Below the loading place of a dial machine, a drawer guards the front and collects what falls past the dial.

Datum: deck top, middle of the opening; y 0 is the drawer's front face, y runs inward.
- Opening: posts at x ±395, a rail's underside at z 160. Shut, no gap may exceed 8 mm.
- Two ball slides, 12.7 mm thick, between the drawer and faces at x ±312.7. Their M4 screws enter the drawer's sides at y 33 and 253, z 28. Travel 215 mm.
- An inductive safety switch faces the drawer's back at y 282, x -90, up to z 30. Its range is 8 mm, and it must see metal when the drawer is shut.
- Bow handle with two M5 screws 96 mm apart.
- Load: a fallen 3 kg part.
- Colour: white, like the cell. 12 a year.

Guard and pan can be one sheet. I take 2 mm aluminium 5052, laser-cut, bent on four sides and painted white. It is light on the slides, and the switch senses it, though aluminium cuts the range from 8 mm to about 3 mm.

The slides fix the pan at 600 mm wide. It is 280 mm deep, so its back wall stands 2 mm from the switch when shut. The walls are 40 mm high, which holds a fallen part and gives the slides' screws their seat.

The front grows out of the pan's front bend and widens to 786 mm, with its top 151 mm above the pan's underside. With the pan 6 mm over the deck, the gaps are 2 mm at each post, 3 mm under the rail and 6 mm under the pan. The front's outer ends reach down level with the pan's underside, which leaves 6 mm there too. If they began 8 mm higher, clear of the bend, the gap would be 14 mm and miss the limit by 6 mm. A 2 mm relief slit parts them from each end of the bend. Only the middle 588 mm, where the front joins the pan, is bent; the wings stay flat.

The handle's holes sit 110 mm up. Five 4 mm holes in the front complete it.

The part in build123d (millimetres):

```python
"""Drawer. Its front guards the room under the dial, and its pan catches what falls past the rim.
Here z 0 is the pan's underside, 6 mm over the deck."""

import math
from build123d import *

X, Y, Z = Vector(1, 0, 0), Vector(0, 1, 0), Vector(0, 0, 1)
BOTH = (-1, 1)
CUT = Mode.SUBTRACT
ON_BASE = (Align.CENTER, Align.CENTER, Align.MIN)


def spot(x, y, z, way=Z, along=None):
    """A place whose own z looks that way, out of the work; its own x runs along a slot, or level."""
    if along is None:
        along = X if abs(way.Z) > 0.9 else Z.cross(way)
    return Plane((x, y, z), x_dir=along, z_dir=way).location


CLEAR = {3: 3.4, 4: 4.5, 5: 5.5, 6: 6.6, 8: 9, 10: 11, 12: 13.5}
SHEET = 2
THICK = 3
DRAWER_W, DRAWER_D, DRAWER_H, DRAWER_FRONT, DRAWER_LIFT = 600, 280, 40, (786, 151), 6
DRAWER_HOLES = [(-326, 129), (-307, 129), (-270, 141), (-214, 141), (344, 36)]
SLIDE_Z = 28
SLIDE_SCREWS = (30, 250)
DRAWER_Y = -683
HANDLE_SPAN, HANDLE_Z = 96, 110


def field(x0, x1, y0, y1, r=0, mode=Mode.ADD):
    with Locations(((x0 + x1) / 2, (y0 + y1) / 2)):
        if r:
            RectangleRounded(abs(x1 - x0), abs(y1 - y0), r, mode=mode)
        else:
            Rectangle(abs(x1 - x0), abs(y1 - y0), mode=mode)


def boss(d, z0, z1, at=(Location(),), mode=Mode.ADD):
    with Locations(*(place * Pos(0, 0, z0) for place in at)):
        Cylinder(d / 2, z1 - z0, align=ON_BASE, mode=mode)


def drill(seats, d, depth):
    boss(d, -depth, 0, seats, CUT)


def fold(face, middle, out, width, t, angle=90, length=0):
    """Bends the sheet on a plane at one edge, with an inside radius of one thickness, and gives the flange's plane (y outward)."""
    way = (face.x_dir * out[0] + face.y_dir * out[1]).normalized()
    edge = Plane(face.from_local_coords(middle), x_dir=way.cross(face.z_dir), z_dir=face.z_dir)
    centre = Pos(0, 0, 2 * t if angle > 0 else -t)
    with BuildSketch(Plane(edge.origin + edge.z_dir * t / 2, x_dir=edge.x_dir, z_dir=way)) as section:
        Rectangle(width, t)
    revolve(section.sketch, Axis((edge.location * centre).position, edge.x_dir * math.copysign(1, angle)), abs(angle))
    flange = Plane(edge.location * centre * Rot(angle, 0, 0) * centre.inverse())
    if length:
        with BuildSketch(flange) as flat:
            field(-width / 2, width / 2, 0, length)
        extrude(flat.sketch, t)
    return flange


SLIDE_Y = DRAWER_Y + THICK
HANDLE_SEATS = [spot(s * HANDLE_SPAN / 2, SHEET, HANDLE_Z, Y) for s in BOTH]

bend, half = 2 * SHEET, DRAWER_W / 2 - 2 * SHEET
with BuildPart() as drawer:
    with BuildSketch():
        field(-half, half, bend + SHEET, DRAWER_D - bend - SHEET)
        field(SHEET - half, half - SHEET, bend, DRAWER_D - bend)
    extrude(amount=SHEET)
    for s in BOTH:
        fold(Plane.XY, (s * half, DRAWER_D / 2), (s, 0), DRAWER_D - 2 * (bend + SHEET), SHEET, 90, DRAWER_H - bend)
    fold(Plane.XY, (0, DRAWER_D - bend), (0, 1), 2 * (half - SHEET), SHEET, 90, DRAWER_H - bend)
    front = fold(Plane.XY, (0, bend), (0, -1), 2 * (half - SHEET), SHEET, 90, bend)
    with BuildSketch(front):
        field(-DRAWER_FRONT[0] / 2, DRAWER_FRONT[0] / 2, -bend, DRAWER_FRONT[1] - bend, 2)
        field(-half, half, -bend, bend, mode=CUT)  # room for the bend, with a relief slit at each end
    extrude(amount=SHEET)
    drill(HANDLE_SEATS, CLEAR[5], SHEET)
    drill([spot(x, 0, z, -Y) for x, z in DRAWER_HOLES], 4, SHEET)
    drill([spot(s * DRAWER_W / 2, SLIDE_Y - DRAWER_Y + y, SLIDE_Z - DRAWER_LIFT, X * s) for s in BOTH for y in SLIDE_SCREWS], CLEAR[4], SHEET)

result = drawer.part
```
